- Keeps rain out of a robot's electronics bay, between the bay's upper rim and the removable deck.
- Datum: the bay's middle, x along the vehicle, y across.
- Rim: 2 mm thick end walls with outer faces at x ±119, and 4 mm thick side bars with outer faces at y ±241.5. All tops are level.
- The deck comes to rest 2 mm above the rim, on hard stops.
- Free room: x ±125, where brackets begin, and y ±248.
- The deck is lifted off for service and put back.
- IP54, -10 to 40 °C.
- 300 a year.

The gap is fixed at 2 mm by the stops, so the seal's thickness decides its squeeze. Closed-cell foam of 3 mm is pressed by a third. That takes up an uneven welded rim, and closed cells don't soak up water.

The end walls are only 2 mm thick. A band 7 mm wide, centred on them, leaves 2.5 mm on each side for a deck that sits a little off. The ring measures 243 × 488 mm outside, within the free room.

It is die-cut in one piece. A strip laid round the rim would need a joint, and a joint is where such a seal leaks. The foam is self-adhesive and goes on the deck's underside, so it lifts off with the deck and leaves the rim clean.

CAD program (build123d, mm):

```python
"""Deck gasket."""

from build123d import *

SHEET = 2
BAY_X = 119
BAY_Y = 241.5
GASKET_W, GASKET_R = 7, 3
DECK_GASKET = (2 * BAY_X - SHEET + GASKET_W, 2 * BAY_Y - SHEET + GASKET_W, 3)


def gasket(width, height, t, band=GASKET_W):
    with BuildPart() as foam:
        with BuildSketch():
            RectangleRounded(width, height, GASKET_R)
            RectangleRounded(width - 2 * band, height - 2 * band, GASKET_R, mode=Mode.SUBTRACT)
        extrude(amount=t)
    return foam.part


result = gasket(*DECK_GASKET)
```
